We need the partition that separates the operator's leg room from the switch room in a press cabinet, and closes the switch room below. 200 a year, dry workshop.

Measure x from the cabinet's middle, y from its front, z from the floor. The side walls' inner faces are at x = ±328.1. Each wall has a front post whose return flange lies at x = ±255 to 256.9 and reaches back to y = 42; the walls' front bends have a 2 mm inside radius. The front lip's rear face is at y = 1.9, its lower edge at z = 543. The walls start at z = 142, and their rear flanges at y = 648. A rear cover with 4 mm vent slots lies on these flanges, its inner face at y = 650.

Keep the legs free to y = 350 and z = 540. The switchgear, 1.1 kg, hangs on the rear side by M4 screws at (x, z) = (-39, 385), (155, 385), (40, 480), (102, 480), with an earth screw at (-17, 432). It is reached from behind.

Roof, upright and floor can be one sheet folded to a Z. That saves two seams. It does not keep dust out of the switch room: the rear cover is vented, 5 mm stays open between it and the floor, and 3 mm beside each post's flange. I use 1.9 mm mild steel, laser-cut, with two bends of 2 mm inside radius, and weld it between the side walls.

The roof's underside is at z = 543, level with the front lip's edge, and the upright stands at y = 360, so the leg room is kept. The floor starts at z = 142 and stops at y = 645, 3 mm short of the walls' rear flanges.

Two slots 6 mm wide run back to y = 43 and let the posts' flanges through the roof. The front corners are notched back to y = 5 to clear the walls' bends.

An M4 thread would get fewer than three turns in this sheet, so the five switchgear points are 5.4 mm holes for clinched nuts. There is also one hole of 16 mm. It would let a finger through to the live switchgear, so a blind grommet must close it. The upright has no other holes: even a 6 mm one, left open above the switchgear's rail, would let a wire or thin tool through from the leg room.

CAD program (OpenSCAD, mm):

```openscad
// Inner wall.

$fn = 96;
eps = 0.01;

CLINCH_HOLE = 5.4; // self-clinching M4 nuts: hole
SIDES = [-1, 1];

SHEET = 1.9;
BEND_R = 2;
HALF = 330;
DEPTH = 650;
FOOT_Z = 104;
FOOT_H = 38;
POST_X = 255;
POST_D = 42;
KNEE_Z = 543;
FASCIA_Z = 570;
INNER_Y = 360;
WALL_Z = FOOT_Z + FOOT_H;
DIN_Z = 385;
DIN_XS = [-39, 155];
RELAY_XS = [40, 102];
RELAY_Z = 480;
EARTH_AT = [-17, 432];
PLUG_AT = [44, 299];
GEAR_NUTS = concat(grid(DIN_XS, [DIN_Z]), grid(RELAY_XS, [RELAY_Z]), [EARTH_AT]);

function grid(xs, ys) = [for (x = xs, y = ys) [x, y]];

// quarter bend about c, from angle a to angle b
function arc(c, r, a, b) =
    let (n = $fn / 4)
    [for (i = [0:n]) let (t = a + (b - a) * i / n) c + r * [cos(t), sin(t)]];

module block(xs, ys, zs) {
    translate([min(xs), min(ys), min(zs)])
        cube([abs(xs[1] - xs[0]), abs(ys[1] - ys[0]), abs(zs[1] - zs[0])]);
}

// holes through the upright, points in x and z
module holes(d, points) {
    for (p = points)
        translate([p[0], INNER_Y - eps, p[1]])
            rotate([-90, 0, 0])
                cylinder(d = d, h = 3 + eps);
}

half = HALF - SHEET;
knee_bend = [INNER_Y - BEND_R, KNEE_Z - BEND_R];
foot_bend = [INNER_Y + SHEET + BEND_R, WALL_Z + SHEET + BEND_R];
section = concat(
    [[SHEET, KNEE_Z]],
    arc(knee_bend, BEND_R, 90, 0),
    arc(foot_bend, BEND_R + SHEET, 180, 270),
    [[DEPTH - 5, WALL_Z], [DEPTH - 5, WALL_Z + SHEET]],
    arc(foot_bend, BEND_R, 270, 180),
    arc(knee_bend, BEND_R + SHEET, 0, 90),
    [[SHEET, KNEE_Z + SHEET]]
);

// roof of the knee space and floor of the switch room
module wall() {
    difference() {
        rotate([90, 0, 90])
            linear_extrude(height = 2 * half, center = true)
                polygon(section);

        for (side = SIDES) {
            block([side * (POST_X - 1), side * (POST_X + 5)], [0, POST_D + 1], [KNEE_Z - eps, FASCIA_Z]);
            block([side * (half - 3), side * HALF], [0, 5], [KNEE_Z - eps, FASCIA_Z]);
        }

        holes(CLINCH_HOLE, GEAR_NUTS);
        holes(16, [PLUG_AT]);
    }
}

wall();
```
